A palletizing robot stands on a low floor frame. Two of these members run lengthwise and carry the robot's column between the frame's two end beams.

Heights are from the floor, sideways distances from the frame's centreline.

- The end beams' facing sides are 1320 mm apart; the beams lie from 100 to 200 mm high, and their corners are rounded to 6 mm.
- Cross members end 180 mm either side of the centreline, with their tops at 200 mm. Their middles lie 510, 710 and 1210 mm from one end beam. The first two carry the column.
- A pallet may stand as close as 285 mm to the centreline.
- Worst load on one member: 1.6 kN down, near the middle of its length.
- Sag under that load: below 0.5 mm, as it tilts the robot.
- Wet wiping every day; 800 a year.

Sag decides the section. A 100 × 100 × 3 mm square tube under 1.6 kN at mid-span, taken as simply supported, sags about 0.2 mm at about 15 N/mm². A 50 × 50 × 3 tube would sag about 2 mm.

The 100 mm width also fits the place: from the cross members' ends at 180 mm to 280 mm, which leaves 5 mm to a pallet. The height matches the end beams, so the tops lie flush at 200 mm.

Both ends are sawn square to 1320 mm and butt against the beams' sides. The rail's side walls meet the flat there; its top and bottom walls meet the beams' rounded corners, and the groove between, 0.8 mm wide at the wall's inside and 6 mm at its outside, is filled with weld. The cross members weld to the plain inner face in the same way, so no holes or notches are needed. Stainless 304 stands the wiping without paint, and welds to the rest of the frame.

The model, in build123d:

```python
"""Stand rail. z runs lengthwise from one end beam's side, and x points up; the axis lies 150 mm above the floor and 230 mm from the frame's centreline."""

from functools import cache
from build123d import *

BEAM = 100
BEAM_WALL = 3
BEAM_CORNER = 6
BAY = 1420  # between the end beams' middles: a pallet passes between the beams with 60 a side
CUT = Mode.SUBTRACT


def square_tube(size, wall, corner, length, mitres=(0, 0)):
    """Along z from 0. A mitred end is cut at 45 degrees through the axis, and is longer on the +x side."""
    with BuildSketch(Plane.XY.offset(-size * mitres[0])) as section:
        RectangleRounded(size, size, corner)
        RectangleRounded(size - 2 * wall, size - 2 * wall, corner - wall, mode=CUT)
    with BuildPart() as tube:
        extrude(section.sketch, length + size * sum(mitres))
        for mitre, z, sense in zip(mitres, (0, length), (1, -1)):
            if mitre:
                split(bisect_by=Plane((0, 0, z), z_dir=(1, 0, sense)), keep=Keep.TOP)
    return tube.part


RAIL_LENGTH = BAY - BEAM


@cache
def make_stand_tube(length):
    return square_tube(BEAM, BEAM_WALL, BEAM_CORNER, length)


result = make_stand_tube(RAIL_LENGTH)
```
